Each wheel of a 360 kg cargo robot hangs on two parallel arms, one above the other. This is the upper one. It joins a bracket on the hull to the wheel's leg.

Interfaces, from the inner pivot:

- The outer pivot lies 100 mm away. The arm swings from 48° to 8° below level.
- At each pivot a tubular pin, 140 mm long, 16 mm outside and 8.5 mm inside, turns in the bracket or leg. The arm holds the pin's ends, and must not rattle on it.
- Bracket and leg are 137 mm wide and reach 17 mm past their pivots towards each other. The leg ends 27 mm above its pivot, with its corner rounded to 16 mm.
- A shock absorber, up to 46 mm thick, runs from the middle of the inner pin down to the lower arm's outer pin.

Loads: 3.0 kN along the arm in a skid turn, and a share of the wheel's fore-and-aft pull of 560 N. Mud, stones, frost. 1,200 a year.

The shock fills the space below, so the arm has to reach round it: two cheeks outside the bracket, tied by a web on top. I fold it from one piece of 3 mm S355.

The cheeks stand 140.3 mm apart. An M8 bolt through 8.4 mm holes draws them onto the 140 mm pin, and the joint then turns only in its bearings. Round each hole the cheek is 30 mm wide. Across the hole, 3,000 N / (2 × 21.6 × 3 mm²) gives 23 MPa, so the lengthwise load is easily borne.

The fore-and-aft pull tries to rack the two cheeks, and the web resists this. It is 40 mm long and lies 25 mm above the pivots. Its nearest corner circles the outer pin at 39 mm, while the leg's rounded corner reaches 27 mm from it, so they clear by at least 11 mm over the whole swing. Radii of 6 mm blend the web into the cheeks, where the bending would otherwise start a crack.

The model, in build123d:

```python
"""Upper arm."""

from build123d import *

PLATE = 3
ARM_L = 100
ARM_R = 15
ARM_WEB, ARM_FOLD, ARM_ROOT = 40, 22, 6  # the web's length, where its bend begins, and its blend into the cheek
LEG_W = 137
BUSH_WALL = 1
END_PLAY = 1
FORK_PLAY = 0.3
PIN_L = LEG_W + 2 * BUSH_WALL + END_PLAY
FORK_W = PIN_L + FORK_PLAY


def channel(width, depth, t, plane):
    """A folded U: its back lies on the sketch's x axis, and its flanges rise along y."""
    with BuildSketch(plane) as section:
        with Locations((0, depth)):
            RectangleRounded(width, 2 * depth, 2 * t)
            RectangleRounded(width - 2 * t, 2 * (depth - t), t, mode=Mode.SUBTRACT)
        Rectangle(width, depth, align=(Align.CENTER, Align.MIN), mode=Mode.INTERSECT)
    return section.sketch


def outline(points, plane=Plane.XY):
    """A polygon; a third number in a point rounds that corner."""
    with BuildSketch(plane) as shape:
        corners = [p[:2] for p in points]
        clockwise = sum(a[0] * b[1] - a[1] * b[0] for a, b in zip(corners, corners[1:] + corners[:1])) < 0
        Polygon(*(corners[::-1] if clockwise else corners), align=None)
        for x, y, radius in (p for p in points if len(p) == 3):
            fillet(shape.vertices().sort_by_distance((x, y))[0], radius)
    return shape.sketch


def circles(points, d, plane=Plane.XY):
    with BuildSketch(plane) as holes:
        with Locations(*points):
            Circle(d / 2)
    return holes.sketch


def pierce(points, d, plane=Plane.XY, reach=300):
    """Through holes in the piece being built."""
    extrude(circles(points, d, plane), reach, both=True, mode=Mode.SUBTRACT)


t = PLATE

near, far, back = (ARM_L - ARM_WEB) / 2, (ARM_L + ARM_WEB) / 2, ARM_FOLD + 2 * t
with BuildPart() as part:
    with BuildSketch(Plane.XZ) as cheek:
        with Locations((ARM_L / 2, 0)):
            SlotCenterToCenter(ARM_L, 2 * ARM_R)
        add(outline([(near, 0), (far, 0), (far, back), (near, back)]))
        fillet([cheek.vertices().sort_by_distance((x, ARM_R))[0] for x in (near, far)], ARM_ROOT)
    extrude(amount=FORK_W, both=True)
    extrude(channel(FORK_W + 2 * t, back + ARM_R, t, Plane((0, 0, back), x_dir=(0, -1, 0), z_dir=(1, 0, 0))), 2 * ARM_L, both=True, mode=Mode.INTERSECT)
    pierce([(0, 0), (ARM_L, 0)], 8.4, Plane.XZ)

result = part.part
```
